Outside the rubber seal of a conveyor bearing we want a guard that turns with the shaft and keeps grit and the direct water jet off the rubber.

Take the ball plane as datum. The guard sits on the inner ring's land, 50.5 h6, which is free from 9.5 to 13; in front the ring is 50.3 mm beyond that, and the front guard arrives over that end. The outer ring stands still around it, with a 70 mm mouth that ends at 10.5. The rubber and its plate come up to 9.2, and surplus grease must still get out past the guard. Screw holes in the inner ring start at 18.2.

It runs at 1,000 rpm, wet and dusty, and carries only its own weight and what is thrown at it. It must not work loose. Two go in each bearing: 200,000 a year.

A pressed disc with a drawn collar does this in one piece. I use 0.5 mm DC01, blackened against rust in store. The disc is 69.4 mm across, a 0.3 mm gap to the mouth: narrow enough to stop coarse grit, open enough for grease to leave. It sits from 10.0 to 10.5, flush with the outer ring and 0.8 clear of the rubber.

The collar is 3 mm high overall and holds by its own grip, so no fastener is needed. A drawn collar varies too much for a press fit, so it is restruck to 50.42 ±0.04 mm. On the h6 land that is 0.02 to 0.12 mm tight, and even the smallest, 50.38, slips over the 50.3 mm end. The loose end of that band is the weak spot.

Four hollow ribs, embossed across the bend, stiffen the disc against the collar. They run out to nothing near 62 mm diameter, so the rim stays flat.

CAD program (CadQuery, mm):

```python
"""Slinger. Spins with the inner ring, just clear of the outer one. The rear slinger is the same"""

import cadquery as cq

SEAT_D = 80
LAND_D = 50.5
OUTER_WIDTH = 21
MOUTH_D = 70
SLINGER_SHEET = 0.5
SLINGER_GAP = 0.3
SLINGER_GRIP = 0.08
COLLAR_HEIGHT, COLLAR_BEND, PUNCH_R = 3, 0.6, 1.5
RIBS, RIB_ANGLE, RIB_ROOT_R, RIB_TIP_R, RIB_R, RIB_SUNK = 4, 42, 24.5, 32, 2, 0.4
SEAT_HALF = OUTER_WIDTH / 2
SLINGER_OD, SLINGER_ID = MOUTH_D - 2 * SLINGER_GAP, LAND_D - SLINGER_GRIP
SLINGER_Z = SEAT_HALF - SLINGER_SHEET


def make_slinger_form(lift):
    """All that lies under a face of the slinger as drawn: lift is 0 for its back, the sheet for its front."""
    collar, level = SLINGER_ID / 2 + lift, SLINGER_Z + lift
    top = level + COLLAR_HEIGHT + PUNCH_R
    punch, bend = PUNCH_R + lift, COLLAR_BEND + SLINGER_SHEET - lift
    form = (
        cq.Workplane("XZ")
        .moveTo(0, 0)
        .lineTo(SEAT_D / 2, 0)
        .lineTo(SEAT_D / 2, level)
        .lineTo(collar + bend, level)
        .tangentArcPoint((collar, level + bend), relative=False)
        .lineTo(collar, top - punch)
        .tangentArcPoint((collar - punch, top), relative=False)
        .lineTo(0, top)
        .close()
        .revolve(360, (0, 0, 0), (0, 1, 0))
    )
    rib_z = SLINGER_Z - RIB_SUNK
    rib = (
        cq.Workplane("XZ")
        .polyline([
            (RIB_ROOT_R, rib_z),
            (RIB_ROOT_R, rib_z - RIB_R - lift),
            (RIB_TIP_R, rib_z - RIB_SUNK / 2 - lift),
            (RIB_TIP_R, rib_z),
        ])
        .close()
        .revolve(360, (0, rib_z, 0), (1, rib_z, 0))
    )
    for i in range(RIBS):
        form = form.union(rib.rotate((0, 0, 0), (0, 0, 1), RIB_ANGLE + i * 360 / RIBS))
    return form


front, back = make_slinger_form(SLINGER_SHEET), make_slinger_form(0)
slinger = (
    cq.Workplane("XY", origin=(0, 0, SLINGER_Z))
    .circle(SLINGER_OD / 2)
    .extrude(COLLAR_HEIGHT)
    .intersect(front)
    .cut(back)
)

result = slinger
```
